- Holds one electrode of a fibre splicer down in its holder, and covers the live metal there. Taken off by hand to change the electrode.
- Datum: electrode axis; u outward from the arc, x across it, z up.
- Electrode: 2 mm rod, its outer end at u 24, with a 3 mm collar at u 16.5 to 18. The collar needs room above the axis.
- Holder: flat top at z -0.1, x ±11, u 13.75 to 27.75.
- One M2.5 knurled screw enters the holder at x -7.5, u 17.5. Its head is 5.5 mm wide and 3 mm high, its shank 5.5 mm long.
- Room: x ±13.6, u 10 to 30.3, and up to z 6 including the screw's head.
- Several kV on the electrode, a hot arc nearby, finger-tight load.
- Quantity: 6,000 a year.

The cap must insulate, resist the arc's heat and keep its shape under a screw, so it is moulded in flame-retardant PBT with 30% glass.

One screw, off to the side, has to clamp the rod. I add a heel at x -10.6 that rests on the holder, so the screw pulls between heel and electrode. By levers the rod gets 3.1 / 10.6, about 30% of the screw's force, which is gentle on tungsten. The groove over the rod is set 0.04 mm low, so it bears there first. A 3.4 mm pocket clears the collar.

A skirt with 1.5 mm walls reaches down to z -2.5 around the holder and hides the live parts in it. The screw's head sits on a shoulder at z 2 and ends at z 5. The middle rises to z 4, with a shallow groove along its top.

The part in CadQuery (millimetres):

```python
"""Electrode cap."""

import math

import cadquery as cq

ELECTRODE_D = 2
ELECTRODE_END = 24
COLLAR_D, COLLAR_U = 3, (16.5, 18)  # the electrode's collar lies in a pocket and sets the gap
CAP_X, CAP_U, CAP_SKIRT, CAP_CEILING, CAP_SHOULDER, CAP_TOP = 12.8, (12, 29.5), -2.5, 0.2, 2, 4
THUMB_AT = (-7.5, 17.5)
THUMB_THREAD = 2.5


def rounded(length, width, r):
    return cq.Sketch().rect(length, width).vertices().fillet(r)


def block(x0, x1, y0, y1, z0, z1):
    return cq.Workplane("XY", origin=(x0, y0, z0)).box(x1 - x0, y1 - y0, z1 - z0, centered=False)


near, far = CAP_U
middle, length = (near + far) / 2, far - near

# the raised rib runs into the raised back with a radius of 3
slope = math.atan2(24.5 - (near - 1), 5.2 - 3.2)
reach = 3 * math.tan(slope / 2)
arc_x, arc_y = 5.2 - reach * math.cos(slope), 24.5 - reach * math.sin(slope)
top = (
    cq.Workplane("XY", origin=(0, 0, CAP_SHOULDER))
    .moveTo(3.2, near - 1)
    .lineTo(arc_x, arc_y)
    .tangentArcPoint((5.2 + reach, 24.5), relative=False)
    .lineTo(15, 24.5)
    .lineTo(15, far + 1)
    .lineTo(-15, far + 1)
    .lineTo(-15, 24.5)
    .lineTo(-5.2 - reach, 24.5)
    .tangentArcPoint((-arc_x, arc_y), relative=False)
    .lineTo(-3.2, near - 1)
    .close()
    .extrude(CAP_TOP - CAP_SHOULDER, taper=8)
)
body = (
    cq.Workplane("XY", origin=(0, middle, CAP_SKIRT))
    .placeSketch(rounded(2 * CAP_X, length, 1.8))
    .extrude(CAP_TOP - CAP_SKIRT, taper=1)
    .faces(">Z")
    .edges()
    .fillet(1)
)
cavity = (
    cq.Workplane("XY", origin=(0, middle, CAP_SKIRT))
    .placeSketch(rounded(2 * CAP_X - 3, length - 3, 0.3))
    .extrude(CAP_CEILING - CAP_SKIRT, taper=1)
)
# heel: the screw pulls between it and the electrode
heel = block(-11.5, -9.8, near + 2.5, near + 9, -0.1, CAP_CEILING)
groove = (
    cq.Workplane("YX", origin=(0, (near - 3 + 23) / 2, CAP_TOP))
    .placeSketch(rounded(23 - (near - 3), 3, 1.4))
    .extrude(1.3, taper=5)
)
# bears on the electrode
electrode = (
    cq.Workplane("XZ", origin=(0, 10, -0.04))
    .circle(ELECTRODE_D / 2)
    .extrude(-(ELECTRODE_END + 0.1 - 10))
)
collar_pocket = (
    cq.Workplane("XZ", origin=(0, COLLAR_U[0] - 0.1, 0))
    .circle((COLLAR_D + 0.4) / 2)
    .extrude(-(COLLAR_U[1] - COLLAR_U[0] + 0.25))
)
thumb_hole = (
    cq.Workplane("XY", origin=(*THUMB_AT, CAP_SKIRT))
    .circle((THUMB_THREAD + 0.3) / 2)
    .extrude(CAP_TOP - CAP_SKIRT)
)

result = (
    block(-15, 15, near - 1, far + 1, CAP_SKIRT, CAP_SHOULDER)
    .union(top)
    .intersect(body)
    .cut(cavity)
    .union(heel)
    .cut(groove)
    .cut(electrode)
    .cut(collar_pocket)
    .cut(block(-1.05, 1.05, near - 1, near + 2, CAP_SKIRT, CAP_CEILING))
    .cut(thumb_hole)
)
```
